A small distance sensor on an indoor robot watches the floor ahead for steps. It needs a holder. The datum is the point on the mounting plate straight below the centre of the sensor's window.
- The window's centre is 2.5 mm above the plate and 189 mm above the floor. The sensor looks forward, 28 degrees below level.
- Its body is 30 wide, 14 high and 10 deep, weighs 5 g, and has two M3 threads 20 apart across its back.
- An opening in the plate ends 11 mm behind the datum. Two M4 studs stand 27 mm behind it, 9 mm to either side.
- The far edge of view lies 13 degrees below level, so the aim must not depend on adjustment.
- Dry interior, vibration from rolling. 3,000 a year.

Aim matters more than strength here. From 189 mm above the floor, one degree of error moves the far edge of view from 819 to 889 mm, so I want the angle made in one bend with nothing to set. Zinc-plated DC01 sheet, 1.5 mm thick, laser cut and bent, does that cheaply and is ample for 5 g.

The sensor's back lies on a face that leans forward 28 degrees from upright. The foot runs rearward from its lower edge. Past the bend it lies flat from about 14.5 mm behind the datum, clear of the plate's opening, and ends at 34 mm, which leaves 7 mm behind the studs' centres. The strip is 30 mm wide, like the sensor, so the blank is a plain rectangle with four holes: 3.4 mm for the sensor's screws and 4.5 mm for the studs. The inner bend radius equals the sheet's thickness.

The model, in build123d:

```python
"""Floor bracket."""

import math
from build123d import *

SIDES = (1, -1)
CLEAR = {3: 3.4, 4: 4.5, 5: 5.5, 6: 6.6, 8: 9}
BAND_Z = 181
BAND_FLOOR = 2.5
PLATE = 3
UPPER_Z = BAND_Z + BAND_FLOOR
UPPER_TOP = UPPER_Z + PLATE
MOUNT_T = 1.5
EYE_AT, EYE_TILT, EYE, EYE_PITCH = (105, -166, 189), 28, (30, 14, 10), 20  # centre of the sensor's window in the robot's frame (z from the floor), degrees below level, the body's width, height and depth, and the pitch of its screws
EYE_STUDS = [(s * 9, 27) for s in SIDES]


def rounded(points, radii):
    """A polygon whose corners have the given radii (0: sharp)."""
    with BuildSketch() as shape:
        with BuildLine():
            Polyline(*points, close=True)
        make_face()
        for point, radius in zip(points, radii):
            if radius:
                fillet(shape.vertices().sort_by_distance((*point, 0))[0], radius)
    return shape.sketch.face()


def folded(points, t):
    """The section of bent sheet: points follow one face, the metal lies to their left, and each bend has an inner radius of t."""
    line = [Vector(*p) for p in points]
    ways = [(b - a).normalized() for a, b in zip(line, line[1:])]
    normals = [Vector(-w.Y, w.X) for w in ways]
    shifts = [normals[0], *((a + b) / (1 + a.dot(b)) for a, b in zip(normals, normals[1:])), normals[-1]]
    radii = [0, *(2 * t if a.cross(b).Z > 0 else t for a, b in zip(ways, ways[1:])), 0]
    other = [(p + s * t) for p, s in zip(line, shifts)]
    return rounded([(p.X, p.Y) for p in line + other[::-1]], radii + [r and 3 * t - r for r in radii[::-1]])


tilt = math.radians(EYE_TILT)
y, z = EYE[2] * math.cos(tilt), EYE_AT[2] - UPPER_TOP + EYE[2] * math.sin(tilt)
slope = lambda s: (y - s * math.sin(tilt), z + s * math.cos(tilt))
face = Plane((0, y, z), x_dir=(1, 0, 0), z_dir=(0, -math.cos(tilt), -math.sin(tilt)))
with BuildPart() as bracket:
    extrude(Plane.YZ * folded([slope(EYE[1] / 2), slope(-z / math.cos(tilt)), (EYE_STUDS[0][1] + 7, 0)], MOUNT_T), amount=EYE[0] / 2, both=True)
    with BuildSketch(face):
        with GridLocations(EYE_PITCH, 0, 2, 1):
            Circle(CLEAR[3] / 2)
    extrude(amount=-MOUNT_T, mode=Mode.SUBTRACT)
    with Locations(*[(*stud, MOUNT_T) for stud in EYE_STUDS]):
        Hole(CLEAR[4] / 2, MOUNT_T)

result = bracket.part
```
